A metal block with a sampling valve runs at 300 °C inside a sheet-metal housing. It needs a lid that keeps the heat in and comes off for service. Datum: the block's probe axis and the frame's top face; x right, y rear, z up.

- Contents: x −70 to 39, y −46 to 47, up to z 151. Above z 70 they reach only to x −66 on the left, apart from the heated tube below.
- Housing walls at x −84 and 54; ceiling at z 184. The ceiling is part of a screwed cover, which is taken off before the lid.
- A 12 mm tube leaves to the rear at x −35, z 84.
- A 6 mm heated tube leaves to the left at y −24. It rises outward at 30° and passes x −80 at z 110.
- An insulating base closes the underside. Two upright tongues on it, 24 mm wide, reach up to those two tubes.
- The lid must come off straight up, with both tubes in place and without tools.
- Loss at 300 °C: under 100 W.
- Yearly need: 800.

Everything follows from lifting it straight up past two fixed tubes. The hood is a box open below, with a slot from the lower edge up to each tube. The slots are 24.4 mm wide at the foot and narrow slightly upward like the base's 24 mm tongues, which fill them with 0.2 mm each side. Each slot ends in a rounded seat: 12.6 mm for the rear tube and 6.6 mm for the heated one.

The material is polyimide foam rated for 300 °C, foamed in a closed mould. That gives walls, top and slots in one piece with no joints to leak heat.

Outside it measures 132 × 128 mm at the foot and 168 mm high over the sign on its top, with 14 mm corners, which leaves room to the housing on every side. Walls and top are 8 mm. With 0.05 W/mK and an air film on each side, about 0.1 m² passes 275 × 0.1 / (0.16 + 0.1 + 0.1) = 76 W.

Inside and outside taper by 1°, so the foam leaves the mould. It has no fasteners: it rests on the frame by its own weight.

So it can be lifted by hand while the block is still at 300 °C, and its own outside is then at about 25 + 275 × 0.1 / 0.36 = 101 °C. A plain top would warn nobody of that. So the mould raises a hot-surface sign on it: a triangle 25 mm high round three waves over a bar, which stands 1 mm proud and reads from the front. A sign cools nothing, so the service instructions must say that the block cools to 50 °C before the lid is touched. The lid's outside is then at about 25 + 25 × 0.1 / 0.36 = 32 °C.

The model, in CadQuery:

```python
"""Thermal hood. x and y start at the probe's axis, but z starts at the bench: the frame's top face is at z = 420.7."""

import math
import cadquery as cq

STEEL = 1.2
DRAFT = 0.6
CHASSIS_TOP = 419.5
FRAME_TOP = CHASSIS_TOP + STEEL
SNOUT_D = 6


def polar(r, angle, about=(0, 0)):
    return about[0] + r * math.cos(math.radians(angle)), about[1] + r * math.sin(math.radians(angle))


VALVE_X = -35
VALVE_Z = 505
VALVE_PORT_Y = -24
LINE_RISE, SNOUT_END = 30, 29  # the transfer line points at the valve's third port, and is heated up to this radius
LINE_WAY = (polar(1, 180 - LINE_RISE)[0], 0, polar(1, 180 - LINE_RISE)[1])


def on_ray(angle, x):
    """Where the line out of the valve's port at this angle reaches x."""
    return x, VALVE_Z + (x - VALVE_X) * math.tan(math.radians(angle))


def valve_port(angle, r):
    x, z = polar(r, angle, (VALVE_X, VALVE_Z))
    return x, VALVE_PORT_Y, z


THERMAL_HOOD = (-80, 52, -62, 66)
THERMAL_WALL = 8
THERMAL_TOP = 588
TONGUE_W = 24
THERMAL_PLAY = 0.2
SIGN_AT = (-14, -1.5)  # the hot-surface sign's centre on the lid's top
SIGN_R, SIGN_ROUND = 18, 2  # its triangle's corners, before and after rounding, make it 25 high
SIGN_LINE, SIGN_PROUD = 1.5, 1


def thermal_hood_body(inset):
    x0, x1, y0, y1 = THERMAL_HOOD
    outline = cq.Sketch().rect(x1 - x0 - 2 * inset, y1 - y0 - 2 * inset).vertices().fillet(14 - inset)
    return (
        cq.Workplane("XY", origin=((x0 + x1) / 2, (y0 + y1) / 2, FRAME_TOP))
        .placeSketch(outline)
        .extrude(THERMAL_TOP - inset - FRAME_TOP, taper=1)
    )


def thermal_gates(play):
    """The strips of the wall under the valve's standoff and under the transfer line's snout; they are slots in the hood and tongues on its base."""
    width, (_, high), (x, low) = TONGUE_W + 2 * play, on_ray(180 - LINE_RISE, x=-100), on_ray(180 - LINE_RISE, x=-60)
    above_line = (
        cq.Workplane("XZ", origin=(0, VALVE_PORT_Y, 0))
        .polyline([(-101, high), (-100, high), (x, low), (x, high + 1), (-101, high + 1)])
        .close()
        .extrude(TONGUE_W, both=True)
    )
    line_gate = (
        cq.Workplane("XY", origin=((x - 100) / 2, VALVE_PORT_Y, FRAME_TOP))
        .rect(x + 100, width)
        .extrude(high - FRAME_TOP, taper=DRAFT)
        .cut(above_line)
    )
    valve_gate = (
        cq.Workplane("XY", origin=(VALVE_X, 60, FRAME_TOP))
        .rect(width, 40)
        .extrude(VALVE_Z - FRAME_TOP, taper=DRAFT)
    )
    return line_gate.union(valve_gate)


def thermal_bores():
    valve_bore = cq.Workplane("XZ", origin=(VALVE_X, 40, VALVE_Z)).circle(12.6 / 2).extrude(-40)
    line_plane = cq.Plane(origin=valve_port(180 - LINE_RISE, SNOUT_END), xDir=(0, 1, 0), normal=LINE_WAY)
    line_bore = cq.Workplane(line_plane).circle((SNOUT_D + 0.6) / 2).extrude(50)
    return valve_bore.union(line_bore)


def hot_surface_sign():
    """A triangle round three waves of heat over a bar; so low a relief leaves the mould without draft."""
    half, low, height = SIGN_LINE / 2, THERMAL_TOP - 1, 1 + SIGN_PROUD
    plane = cq.Plane(origin=(*SIGN_AT, low))

    def triangle(r):
        return cq.Workplane(plane).polyline([polar(r, angle) for angle in (90, 210, 330)]).close().extrude(height)

    # a triangle's corners move in by twice as much as its sides
    border = triangle(SIGN_R).edges("|Z").fillet(SIGN_ROUND).cut(triangle(SIGN_R - 2 * SIGN_LINE))
    bar = cq.Workplane(plane).center(0, -5.5 + half).rect(15, SIGN_LINE).extrude(height)
    waves = cq.Workplane(plane)
    for at in (-4, 0, 4):
        left, right = at - half, at + half
        waves = (
            waves.moveTo(left, -2.5)
            .threePointArc((left - 0.5, -1), (left, 0.5))
            .threePointArc((left + 0.5, 2), (left, 3.5))
            .lineTo(right, 3.5)
            .threePointArc((right + 0.5, 2), (right, 0.5))
            .threePointArc((right - 0.5, -1), (right, -2.5))
            .close()
        )
    return border.union(bar).union(waves.extrude(height))


hood = (
    thermal_hood_body(0)
    .cut(thermal_hood_body(THERMAL_WALL))
    .cut(thermal_gates(THERMAL_PLAY))
    .union(hot_surface_sign())
    .cut(thermal_bores())
)

result = hood
```
